- This part carries a solid rubber tyre on a gearmotor's shaft, in a reception robot of about 30 kg.
- Datum: the shoulder on the shaft; distances run outwards.
- Shaft: 12 mm across (drawn at 11.98 mm), ending at 24 mm, with an M5 thread in its end. A washer 18 mm across and 2 mm thick is on hand.
- Key: 4 x 4 x 18 mm to DIN 6885, from 3 to 21 mm.
- Tyre: 126 mm inside, 150 outside, 40 wide, from 19 to 59 mm. It is bonded on.
- Torque: 7 N m for long, 9.5 N m at the peak.
- Load on the tyre: about 113 N on a sill.
- It is taken off on site for a new tyre, so it must slide off freely.
- Indoors, with wet floors at times.
- Yearly need: 200.

The shaft ends only 5 mm inside the tyre's width, so the web has to sit at the tyre's inner edge. A boss 30 mm across reaches back 19 mm to the shoulder. Boss and web together give a 25 mm bore, 1 mm longer than the shaft, so the end screw clamps the hub and not the shaft's end.

At 9.5 N m the key pushes with 9.5/0.006 = 1,580 N. On 14 mm of straight key, 1.5 mm high, that is 75 MPa, which 6061-T6 bears easily. The keyway is broached right through.

The hub has to slide off by hand, so the bore is reamed to 12 H7, 12.000 to 12.018 mm, which leaves at least 0.02 mm on the 11.98 mm shaft. The keyway is 4.00 to 4.03 mm wide, so it never grips the key. The shaft is greased before the hub goes on, as damp could otherwise seize the aluminium on the steel.

Everything else is round, so I turn it from bar. The rim is 3.5 mm thick and the web 6 mm, with six 24 mm holes to save weight. Bare 6061 stands up to wet floors indoors.

The part in CadQuery (millimetres):

```python
"""Wheel hub. z runs outwards from the web's inner face; the shaft's shoulder lies at z = -19."""

import cadquery as cq

WHEEL_W = 40
TRACK = 370
RIM_D = 126
RIM_T = 3.5
HUB_WEB = 6
MOTOR_X = 138
AXLE_D = 12
AXLE_SHOULDER = 8
KEY_W = 4

HUB_BOSS = TRACK / 2 - WHEEL_W / 2 - MOTOR_X - AXLE_SHOULDER
HUB_PROFILE = [(AXLE_D / 2, -HUB_BOSS), (14, -HUB_BOSS), (15, 1 - HUB_BOSS), (15, -3), (18, 0), (RIM_D / 2 - 1, 0), (RIM_D / 2, 1), (RIM_D / 2, WHEEL_W - 1), (RIM_D / 2 - 1, WHEEL_W),
               (RIM_D / 2 - RIM_T, WHEEL_W), (RIM_D / 2 - RIM_T, HUB_WEB + 2), (RIM_D / 2 - RIM_T - 2, HUB_WEB), (AXLE_D / 2, HUB_WEB)]

hub = cq.Workplane("XZ").polyline(HUB_PROFILE).close().revolve(360, (0, 0, 0), (0, 1, 0))

keyway = (
    cq.Workplane("XY", origin=(0, 0, -HUB_BOSS))
    .box(AXLE_D / 2 + 1.8, KEY_W, HUB_BOSS + HUB_WEB, centered=(False, True, False))
)
holes = cq.Workplane("XY").polarArray(76 / 2, 0, 360, 6).circle(24 / 2).extrude(HUB_WEB)

result = hub.cut(keyway).cut(holes)
```
